- Carries a servo motor's rotor and drives the machine; 1,700 rpm at most.
- Datum: mounting face; z rearwards.
- Output: 35 h6, tip at z = -79, key 10 × 8 × 63, M12 end thread. Hubs must seat clear of a pilot 4 mm proud of the face.
- Front bearing: bore 40, z = 10 to 28, held against inward push by a 1.75 mm circlip in front.
- Optional lip seal, 10 wide, z = -3 to 7; its lip runs on 38, between z = -3 and 4.
- Rotor core: bore 42, z = 35.5 to 101.5, with a tab 8 wide and 3 high; a 2.5 mm plate at each end, bore 42 H7.
- Rear bearing: bore 30, z = 107 to 123. Beyond it, a 22 hole to z = 129.
- Encoder: 9 mm taper, 1:10, from z = 131, 10 long, M4 centre screw.
- Loads: 1,470 N across at z = -39.5, 490 N inwards, 48 Nm.
- 6,000 a year.

Bending is worst at the circlip groove, 37.5 mm across: 32 × 1,470 × 49.5 / (π × 37.5³) = 14 MPa. The neighbours set the diameters, not the load. I use heat-treated 42CrMo4 bar, so nothing is hardened and distorted after turning.

The shaft is turned in two set-ups. The seats and the taper are then ground between centres, with run-outs 1.6 mm wide at the bearing and output shoulders. The bearing seats are k5, and the core seat is 42.06 js6, a press fit for core and plates.

The output shoulder stands 4.5 mm in front of the face, clear of the pilot. A 48 mm collar stops the front bearing on one side and the front plate on the other. The keyway is open to the tip, so an M3 thread in its floor holds the key. A groove 8.1 mm wide takes the core's tab and runs out to the rear, so the core slides on from there.

The model, in CadQuery:

```python
"""Shaft."""

from math import radians, tan
import cadquery as cq

PILOT_H = 4
FLANGE_T = 20
HOUSING_L = 89
SHIELD_Z = FLANGE_T + HOUSING_L
SHEET, SHEETS, STACK_Z = 0.5, 132, 35.5
STACK_L = SHEET * SHEETS
CORE_BORE = 42
CORE_FIT = 0.06
TAB_W = 8
TAB_H = 3
BALANCE_T = 2.5
SHAFT_D, SHAFT_PLAY, SHAFT_OUT, TIP_CHAMFER, NECK_D = 35, 0.01, 79, 2, 38
SHOULDER_OUT = PILOT_H + 0.5  # a pulley or coupling of any size seats here, clear of the pilot
END_THREAD, END_THREAD_L, END_DRILL, END_DRILL_L, END_SINK = 12, 25, 10.2, 32, 18
KEY_W, KEY_H, KEY_L, KEYWAY_L, KEYWAY_DEPTH = 10, 8, 63, 70, 5
COLLAR_D, REAR_COLLAR_D, TAIL_D, TAIL_Z = 48, 36, 20, 128
CONE_D, CONE_L, CONE_TAPER, CONE_SINK = 9, 10, 1 / 10, 5  # for a 48 mm servo encoder: 9 mm taper 1:10 with an M4 centre screw
BEARING_FIT, RELIEF_W, RELIEF_DEPTH = 0.01, 1.6, 0.2  # k5
FRONT_BEARING, FRONT_BEARING_Z = (40, 80, 18), 10  # 6208-2RS
REAR_BEARING, REAR_BEARING_Z = (30, 62, 16), 107  # 6206-2RS
CLIP_GROOVE_D = 37.5
CLIP_GROOVE_W = 1.85
RETAINER_Z = FRONT_BEARING_Z + FRONT_BEARING[2]
POST_Z = 28
ENCODER_HUB_OUT = 6
ENCODER_Z = SHIELD_Z + POST_Z
CONE_Z = ENCODER_Z - ENCODER_HUB_OUT
SHAFT_END = CONE_Z + CONE_L
M3 = dict(d=3, pitch=0.5, clear=3.4, close=3.2, drill=2.5, tapped=7, drilled=8.5)
M4 = dict(d=4, pitch=0.7, clear=4.5, drill=3.3, tapped=7.5, drilled=9)


def section(corners):
    """The half section of a round piece, through corners (u, v) or (u, v, radius)."""
    points = [c[:2] for c in corners]
    sketch = cq.Sketch().polygon([*points, points[0]])
    for u, v, radius in (c for c in corners if len(c) > 2):
        sketch = sketch.reset().vertices(cq.selectors.NearestToPointSelector((u, v, 0))).fillet(radius)
    return cq.Workplane("XZ").placeSketch(sketch.reset())


def hole(d, depth, drill=None, drilled=None, sink=None):
    """A blind hole from z = 0 down, with the drill's point; a tapped one goes on at the drill's size.
    With sink, its mouth is countersunk to that diameter at 60 degrees."""
    drill, drilled = drill or d, drilled or depth
    mouth = [(sink / 2, 0), (d / 2, -(sink - d) / 2 / tan(radians(30)))] if sink else [(d / 2, 0)]
    step = [(drill / 2, -depth), (drill / 2, -drilled)] if drill < d else []
    corners = [(0, 0), *mouth, (d / 2, -depth), *step, (0, -drilled - 0.3 * drill)]
    return section(corners).revolve(360, (0, 0, 0), (0, 1, 0))


def tapped(size, sink=None):
    return hole(size["d"], size["tapped"], size["drill"], size["drilled"], sink)


SEAT_END = STACK_Z + STACK_L + BALANCE_T + 2  # the rear plate keeps its whole grip on the highest stack
TAB_PLAY = 0.1
KEY_Z = KEYWAY_L - SHAFT_OUT - KEY_L / 2


def relief(r, start, shoulder):
    """Run-out for the grinding wheel, from a seat to its shoulder."""
    return [(r, start), (r - RELIEF_DEPTH, start), (r - RELIEF_DEPTH, shoulder)]


def cone_r(z):
    """Radius of the encoder's taper."""
    return (CONE_D - CONE_TAPER * (z - CONE_Z)) / 2


def shaft_profile():
    """Radius and z along the shaft, from the tip to the tail."""
    end, front, rear = (SHAFT_D - SHAFT_PLAY) / 2, (FRONT_BEARING[0] + BEARING_FIT) / 2, (REAR_BEARING[0] + BEARING_FIT) / 2
    land, collar, core, step, tail = FRONT_BEARING[0] / 2 - 0.05, COLLAR_D / 2, (CORE_BORE + CORE_FIT) / 2, REAR_COLLAR_D / 2, TAIL_D / 2
    shoulder, groove, stop, last = -SHOULDER_OUT, FRONT_BEARING_Z - CLIP_GROOVE_W, STACK_Z - BALANCE_T, REAR_BEARING_Z + REAR_BEARING[2]
    return [(end - TIP_CHAMFER, -SHAFT_OUT), (end, TIP_CHAMFER - SHAFT_OUT), *relief(end, shoulder - RELIEF_W, shoulder),
            (NECK_D / 2 - 0.5, shoulder), (NECK_D / 2, shoulder + 1.5), (NECK_D / 2, groove - 4), (land, groove - 2.5),
            (land, groove), (CLIP_GROOVE_D / 2, groove), (CLIP_GROOVE_D / 2, FRONT_BEARING_Z), (front, FRONT_BEARING_Z), *relief(front, RETAINER_Z - RELIEF_W, RETAINER_Z),
            (collar - 0.5, RETAINER_Z), (collar, RETAINER_Z + 0.5), (collar, stop - 0.3), (collar - 0.3, stop), (core, stop, 0.4), (core, SEAT_END - 0.8), (core - 0.4, SEAT_END),
            (step, SEAT_END, 0.4), (step, REAR_BEARING_Z - 0.3), (step - 0.3, REAR_BEARING_Z), *relief(rear, REAR_BEARING_Z + RELIEF_W, REAR_BEARING_Z)[::-1],
            (rear, last - 1), (rear - 0.5, last), (tail, last, 0.4), (tail, TAIL_Z - 0.5), (tail - 0.5, TAIL_Z),
            (cone_r(TAIL_Z), TAIL_Z, 0.4), (cone_r(SHAFT_END - 0.5), SHAFT_END - 0.5), (cone_r(SHAFT_END) - 0.5, SHAFT_END)]


shaft = section([(0, -SHAFT_OUT), *shaft_profile(), (0, SHAFT_END)]).revolve(360, (0, 0, 0), (0, 1, 0))
end_hole = hole(END_THREAD, END_THREAD_L, END_DRILL, END_DRILL_L, END_SINK)
shaft = shaft.cut(end_hole.rotate((0, 0, 0), (1, 0, 0), 180).translate((0, 0, -SHAFT_OUT)))
shaft = shaft.cut(tapped(M4, CONE_SINK).translate((0, 0, SHAFT_END)))

# Keyway, open to the tip
key_floor = SHAFT_D / 2 - KEYWAY_DEPTH
keyway = (
    cq.Workplane("YZ", origin=(key_floor, 0, -SHAFT_OUT))
    .slot2D(2 * KEYWAY_L, KEY_W, 90)
    .extrude(KEY_H)
)
shaft = shaft.cut(keyway)
shaft = shaft.cut(tapped(M3).rotate((0, 0, 0), (0, 1, 0), 90).translate((key_floor, 0, KEY_Z)))

# Groove for the tabs of the rotor laminations
tab_groove = (
    cq.Workplane("YZ", origin=(CORE_BORE / 2 - TAB_H - TAB_PLAY, 0, SEAT_END))
    .slot2D(2 * (SEAT_END - STACK_Z) + TAB_W + TAB_PLAY, TAB_W + TAB_PLAY, 90)
    .extrude(KEY_H)
)
shaft = shaft.cut(tab_groove)

result = shaft
```
